This piece closes a wire spool that orbits a pipe in every position, and presses the washer that brakes it. Sixty a year; expect gloves, dust and some spatter.

Measure from the face of the round backing plate, 110 mm across, along the spindle. The spool is 101.6 mm across and ends at 47.05 mm. On it lies a wave washer, 16.5 x 23.5 mm, which brakes correctly when held down to about 48 mm. The spindle is 15.8 mm across up to a shoulder at 54.7 mm, where a hand nut of 28 mm diameter stops. The nut must hold your piece firmly against the plate.

Angles run anticlockwise seen from the nut, with 90 degrees up. The wire leaves at about 82 degrees, between 10 and 45 mm from the plate. The welder looks in from about 140 degrees and wants to see how much wire is left. Fixed parts pass close by, so stay within 57 mm of the spindle's axis. One comes nearer: at about 50 degrees and 14 mm from the plate, the side of the wire's 4 mm inlet tube is 54.6 mm from the axis.

The shape is a cup with its open end on the plate. At 60 a year a mould doesn't pay, so it is sintered from PA12 powder, which makes the slot, window and inner boss in one go, and dyed.

The barrel is 107 mm across with a 2.2 mm wall, which leaves 0.5 mm round the spool. It is 55.3 mm tall, 0.6 more than the spindle's shoulder: the nut draws the cup against the plate, then stops on metal and can't crush it. Sintering holds this height only to about 0.3 mm either way, so a cup of 55 mm could come out no taller than the shoulder and be left loose. At 55.3 mm the nut always has 0.3 to 0.9 mm to draw in.

The end wall is 2.5 mm thick. A boss 30 mm across reaches inward from it to 48.55 mm, or 47.95 with the nut tight, to hold the washer at its working height. The 16.2 mm bore centres the cup on the spindle.

The wire's slot, at 82 degrees, is 8 mm wide and runs from 10 to 51.8 mm, so it covers the whole width over which the wire leaves. A window 18 mm wide at 138 degrees shows the coil. The closed end has a rim 110 mm across, still 2 mm inside the limit. The barrel passes the inlet tube with 1.1 mm to spare.

CAD program (build123d, mm):

```python
"""Spool cover. Its Y points up: the wire's slot lies on top, and a window beside it shows what is left."""

from math import cos, radians, sin, tan
from build123d import *

def polar(r, angle, centre=(0, 0)):
    return centre[0] + r * cos(radians(angle)), centre[1] + r * sin(radians(angle))


SPOOL_COVER = (107, 55.3, 2.2)  # 0.6 over the spindle's shoulder, for the nut to draw in; sintering may take 0.3 of it
DRAG_Z = (47.05, 48.55)  # the wave washer's room along the spindle, before the nut draws the cover in by 0.6; it then drags the wire by about 3 N
SPOOL_RIM = (110, 3.5)
CUT = Mode.SUBTRACT
UP = (0, 0, 1)


def face_of(edges):
    face = Face(Wire(edges))
    return Sketch([face if face.normal_at().Z > 0 else -face])


def outline(*corners):
    """A polygon of corners (x, y), or (x, y, radius) where one is rounded."""
    points, path = [Vector(*c[:2]) for c in corners], []
    for k, (corner, here) in enumerate(zip(corners, points)):
        back, on = (points[k - 1] - here).normalized(), (points[(k + 1) % len(points)] - here).normalized()
        radius, half = corner[2] if len(corner) > 2 else 0, radians(back.get_angle(on)) / 2
        leg, sag = radius / tan(half), radius / sin(half) - radius
        path.append([here + back * leg, here + (back + on).normalized() * sag, here + on * leg] if radius else [here])
    lines = [Edge.make_line(a[-1], b[0]) for a, b in zip(path, path[1:] + path[:1]) if (a[-1] - b[0]).length > 1e-6]
    return face_of(lines + [Edge.make_three_point_arc(*p) for p in path if len(p) > 1])


def oblong(x0, x1, y0, y1, radius=0):
    return outline((x0, y0, radius), (x1, y0, radius), (x1, y1, radius), (x0, y1, radius))


def discs(radius, *spots):
    return Sketch() + [face_of([Edge.make_circle(radius, Plane((*spot, 0)))]) for spot in spots or [(0, 0)]]


def at(z, sketch, plane=Plane.XY):
    """The sketch laid on a plane at that height, facing up."""
    return Sketch([plane.offset(z) * (f if f.normal_at().Z > 0 else -f) for f in sketch.faces()])


d, width, wall = SPOOL_COVER
with BuildPart() as cover:
    extrude(discs(d / 2), width)
    extrude(at(width - SPOOL_RIM[1], discs(SPOOL_RIM[0] / 2)), SPOOL_RIM[1])
    fillet(cover.edges().sort_by(Axis.Z)[-1], 1)
    extrude(discs(d / 2 - wall), width - 2.5, mode=CUT)
    extrude(at(DRAG_Z[1], discs(15)), width - 2.5 - DRAG_Z[1])  # bears on the drag washer
    extrude(discs(8.1), width, mode=CUT)
    extrude(at(d / 2 - 8, oblong(10, width - SPOOL_RIM[1], -4, 4, 1.5), Plane((0, 0, 0), UP, (*polar(1, 82), 0))), 10, mode=CUT)
    extrude(at(d / 2 - 8, outline((width - SPOOL_RIM[1], -9), (width - SPOOL_RIM[1], 9), (width - 19, 9, 8.9), (width - 19, -9, 8.9)), Plane((0, 0, 0), UP, (*polar(1, 138), 0))), 10, mode=CUT)

result = cover.part
```
